Design the flexible part of a bearing seal: it keeps dust and rain out, holds lithium grease in, and lets old grease escape outward when the bearing is regreased.

It is carried by a fixed steel ring, 0.4 mm thick, with a 40.8 mm bore and a flat out to 44.8 mm. The ring's inner face is the datum, outward positive. The lip runs on a ground steel land 34.6 mm across that ends at +1.0 mm. Beyond that end sits a turning collar, also 34.6 mm across once fitted. On the inner side, the fixed outer ring has a 44 mm bore up to the datum, and the ball cage comes as near as -1.65 mm.

The shaft turns at up to 500 rpm, both ways, at -15 to 70 °C. Two go in each bearing, so 200,000 a year.

Grease and -15 to 70 °C suit nitrile rubber, and at 500 rpm the land passes at only 0.9 m/s. The rubber is pressed and cured straight onto the steel ring, which also keeps the bonded part from shrinking.

It covers the ring's inner face 1 mm thick, out to 43.4 mm, so it clears the 44 mm bore by 0.3 mm and the cage by 0.65 mm. It also wraps the edge of the steel bore.

From there a free web, 0.8 mm thick, carries a lip that leans outward at 45°. The lip's bore is 34.2 mm, so the land swings it back by 0.2 mm all round and the web acts as its spring. The free web does shrink as it cools, but toward the steel that holds it: as it can hardly shrink round, it loses up to about 3% of the 3.3 mm between the steel's bore and the lip. That opens the lip by up to 0.1 mm all round, half of those 0.2 mm, so the mould's core is turned smaller there, until the lip comes out at 34.2 mm. Pressure from inside lifts a lip that leans this way, and old grease leaves.

The lip ends in a flat 0.4 mm wide, which moulds cleanly. It runs from 0 to +0.4 mm, well within the land.

The model, in build123d:

```python
"""Seal. Drawn as moulded. A free web carries a lip that leans outward at 45 degrees: the land swings it back, and old grease lifts it."""

from build123d import *

LAND_D = 34.6  # the ground land that the lip runs on
STIFFENER_ID = 40.8
STIFFENER_T = 0.4
SEAL_D, SEAL_T, SEAL_SQUEEZE, WEB_T, LIP_W = 43.4, 1, 0.2, 0.8, 0.7

edge, bore, back = LAND_D / 2 - SEAL_SQUEEZE, STIFFENER_ID / 2, WEB_T - SEAL_T
with BuildPart() as seal:
    with BuildSketch(Plane.XZ):
        Polygon((edge, 0), (edge + SEAL_T, -SEAL_T), ((SEAL_D - SEAL_T) / 2, -SEAL_T), (SEAL_D / 2, 0), (bore, 0), (bore, STIFFENER_T),
                (bore - STIFFENER_T, STIFFENER_T), (bore - 1.5 * STIFFENER_T, back), (edge + LIP_W + STIFFENER_T - back, back),
                (edge + LIP_W, STIFFENER_T), (edge, STIFFENER_T), align=None)
    revolve(axis=Axis.Z)

result = seal.part
```
